This tray tops a band saw's cabinet, catches chips and coolant, and carries the sawing head. Take the centre of the cabinet's top as datum, x to the right and y to the rear. The cabinet is 680 x 534 mm; two cross members under the tray support the head's base, which is held by four M10 screws at x -207 and 32, y -93 and 153. The vise's bed reaches x -497 and the head's arm x 353. A drip tray on the head swings over the rear rim, its lowest point 70 mm up. Up to 4 l/min of coolant leaves by a 41 mm bore pipe at (213, -15), under a strainer held by a central M6 screw. A control cable needs a 16.3 mm gland hole in the rear wall at x 364 and a 22 mm grommet hole in the right end at y 205, 34 mm up. The 185 kg saw is lifted by hooks in the tray. We need 1,200 a year.

The tray has to be tight, wide and strong enough to lift by, so I bend it from 3 mm S235 and weld the corners.

The floor is as deep as the cabinet, 534 mm. Front and rear walls flare at 60 degrees, which widens the catch to about 604 mm at the rim. The ends stand upright at x -512 and 390, outside the vise's bed and the arm. The rim is 60 mm up, under the swinging drip tray.

Six 9 mm holes round the strainer's screw give 382 mm2. At 4 l/min the coolant stands only about 4 mm deep over them.

Five 22 mm holes can take hooks: two in the left end, two in the right end and one in the rear wall, because the cable has the right rear hole. If two hooks carry everything, each pulls 907 N. The rear hole is the weakest, because its wall leans: 907 N x cos 60 = 454 N act square to the sheet, 40 mm above the bend. Spread over about 100 mm of 3 mm sheet, these 18 N m bend it at 121 MPa, half the yield of S235. A sling that leans 30 degrees inward doubles that, and the wall yields. So the saw must be lifted from a spreader frame, wide enough that no sling leans inward. Cut edges are broken 0.3 mm for the hands.

The model, in build123d:

```python
"""Chip tray. z counts from the shop floor, 440 below the cabinet's top."""

from math import atan2, cos, degrees, dist, pi, radians, sin, tan
from build123d import *

EDGE_BREAK = 0.3
SHEET = 3
CABINET_W = 534
TRAY_X0, TRAY_X1, TRAY_Z, TRAY_RIM_Z, TRAY_FLARE, TRAY_LIP = -512, 390, 440, 500, 60, 65
TRAY_FLOOR, LIFTING_HOLE = TRAY_Z + SHEET, (205, 474)
DRAIN = (213, -15)
REAR_LIFTING_HOLE, CABLE_OUTLET = (275, 40), (364, 24)  # along the tray's rear wall and up it
BASE_SCREWS = [(x, y) for x in (-207, 32) for y in (-93, 153)]
X = (1, 0, 0)
Y = (0, 1, 0)
Z = (0, 0, 1)
NX = (-1, 0, 0)
CUT = Mode.SUBTRACT
HERE = Location()


def point(frame, *p):
    return list((frame * Pos(*p)).position)


def way(frame, v):
    return list(Vector(point(frame, *v)) - frame.position)


def polar(r, angle, centre=(0, 0)):
    return centre[0] + r * cos(radians(angle)), centre[1] + r * sin(radians(angle))


TRAY_REAR = Pos(0, CABINET_W / 2, TRAY_Z + 2 * SHEET) * Rot(TRAY_FLARE, 0, 0) * Pos(0, 0, -2 * SHEET)


def several(items):
    return items if isinstance(items, list) else [items]


def across(axis, at):
    return {X: Plane.YZ.offset(at), Y: Plane.XZ.offset(-at), Z: Plane.XY.offset(at)}[axis].location


def rounded(a, b, c):
    """Start, middle and end of the arc at corner b of the path a, b, c; a sharp corner gives one point."""
    turn = shifted(a, b, c, 0)[1]
    if not any(b[2:]) or abs(turn) < 1e-6:
        return [b[:2]]
    radius = b[2] if turn > 0 else -b[2]
    centre, heading = shifted(a, b, c, radius)[0], atan2(b[1] - a[1], b[0] - a[0])
    return [polar(radius, degrees(heading + turn * k / 2) - 90, centre) for k in range(3)]


def outline(corners):
    """A sketch through corners (a, b) or (a, b, radius)."""
    bends = [rounded(*three) for three in zip(corners[-1:] + corners, corners, corners[1:] + corners)]
    with BuildSketch() as sketch:
        with BuildLine():
            arcs = [ThreePointArc(*bend, mode=Mode.PRIVATE) for bend in bends if len(bend) > 1]
            lines = [Line(a[-1], b[0], mode=Mode.PRIVATE) for a, b in zip(bends, bends[1:] + bends) if dist(a[-1], b[0]) > 1e-6]
        make_face([edge for curve in lines + arcs for edge in curve.edges()])
    return sketch.sketch


def oblong(a0, a1, b0, b1, radius=0):
    return [(a0, b0, radius), (a1, b0, radius), (a1, b1, radius), (a0, b1, radius)]


def shifted(a, b, c, by):
    """Corner b of the path a, b, c, moved so that both legs lie further left."""
    first, second = atan2(b[1] - a[1], b[0] - a[0]), atan2(c[1] - b[1], c[0] - b[0])
    first, second = (second if a == b else first), (first if b == c else second)
    turn = (second - first + pi) % (2 * pi) - pi
    return polar(by / cos(turn / 2), degrees(first + turn / 2) + 90, b), turn


def prism(axis, corners, lo, hi, mode=Mode.ADD, at=HERE):
    extrude(at * across(axis, lo) * outline(corners), hi - lo, dir=way(at, axis), mode=mode)


def block(x0, x1, y0, y1, z0, z1, mode=Mode.ADD, at=HERE):
    with Locations(at * Pos(x0, y0, z0)):
        Box(x1 - x0, y1 - y0, z1 - z0, align=Align.MIN, mode=mode)


def boss(axis, centres, d, lo, hi, mode=Mode.ADD, at=HERE):
    with Locations(*[at * across(axis, (lo + hi) / 2) * Pos(*c) for c in several(centres)]):
        Cylinder(d / 2, hi - lo, mode=mode)


def hole(axis, centres, d, lo, hi, at=HERE):
    boss(axis, centres, d, lo, hi, CUT, at)


def creases(part, side=1):
    """A part's sharp inside (1) or outside (-1) edges."""
    normals, found = {}, ShapeList()
    for face in part.faces():
        for edge in face.edges():
            normal = face.normal_at(edge @ 0.5)
            if side * normals.setdefault(edge, normal).cross(normal).dot(edge % 0.5) > 0.5:
                found.append(edge)
    return found


def flange(a, b, t, angle, length, wider=(0, 0), flare=0, at=HERE, relief=(0, 0)):
    """Bends sheet up from its edge a to b at an inside radius of t. Past the bend the flange is wider at each end, and flares further."""
    edge, run = at * Pos(*a) * Rot(0, 0, degrees(atan2(b[1] - a[1], b[0] - a[0]))) * Pos(0, 0, 2 * t), dist(a, b)
    revolve(edge * Plane.XZ.location * outline(oblong(relief[0], run - relief[1], -2 * t, -t)), Axis(edge.position, way(edge, NX)), angle)
    start, end = -wider[0], run + wider[1]
    prism(Z, [(start, 0), (start - flare, -length), (end + flare, -length), (end, 0)], -2 * t, -t, at=edge * Rot(-angle, 0, 0))


def chip_tray_blank():
    """Flared front and back, upright ends, corners welded tight. The control cable takes one of the ends' lifting holes, so that corner lifts by the rear wall."""
    x0, x1, y, floor = TRAY_X0 + 2 * SHEET, TRAY_X1 - 2 * SHEET, CABINET_W / 2, Pos(0, 0, TRAY_Z)
    upright = TRAY_RIM_Z - TRAY_Z - 2 * SHEET
    with BuildPart() as part:
        block(x0, x1, -y, y, TRAY_Z, TRAY_FLOOR)
        for a, b in (((x0, -y), (x1, -y)), ((x1, y), (x0, y))):
            flange(a, b, SHEET, TRAY_FLARE, TRAY_LIP, (2 * SHEET,) * 2, at=floor)
        for a, b in (((x1, -y), (x1, y)), ((x0, y), (x0, -y))):
            flange(a, b, SHEET, 90, upright, (SHEET,) * 2, upright / tan(radians(TRAY_FLARE)), floor)
        hole(X, [(side * LIFTING_HOLE[0], LIFTING_HOLE[1]) for side in (-1, 1)], 22, TRAY_X0, TRAY_X1)
        hole(X, (0, LIFTING_HOLE[1]), 22, 0, TRAY_X1)
        hole(X, [(y, 478) for y in (-105, -35, 85, 155)], 10, TRAY_X0, 0)
        hole(Z, REAR_LIFTING_HOLE, 22, 0, SHEET, TRAY_REAR)
        hole(Z, CABLE_OUTLET, 16.3, 0, SHEET, TRAY_REAR)
        hole(Z, BASE_SCREWS, 11, TRAY_Z, TRAY_FLOOR)  # the swivel base is bedded on sealant over them
        hole(Z, DRAIN, 6.6, TRAY_Z, TRAY_FLOOR)
        hole(Z, [polar(14.5, 60 * k, DRAIN) for k in range(6)], 9, TRAY_Z, TRAY_FLOOR)
    return part.part


blank = chip_tray_blank()
corners = True

with BuildPart() as part:
    add(blank)
    chamfer([edge for edge in creases(part, -1) if edge.length > 10 or corners and edge.geom_type == GeomType.LINE], EDGE_BREAK)

result = part.part
```
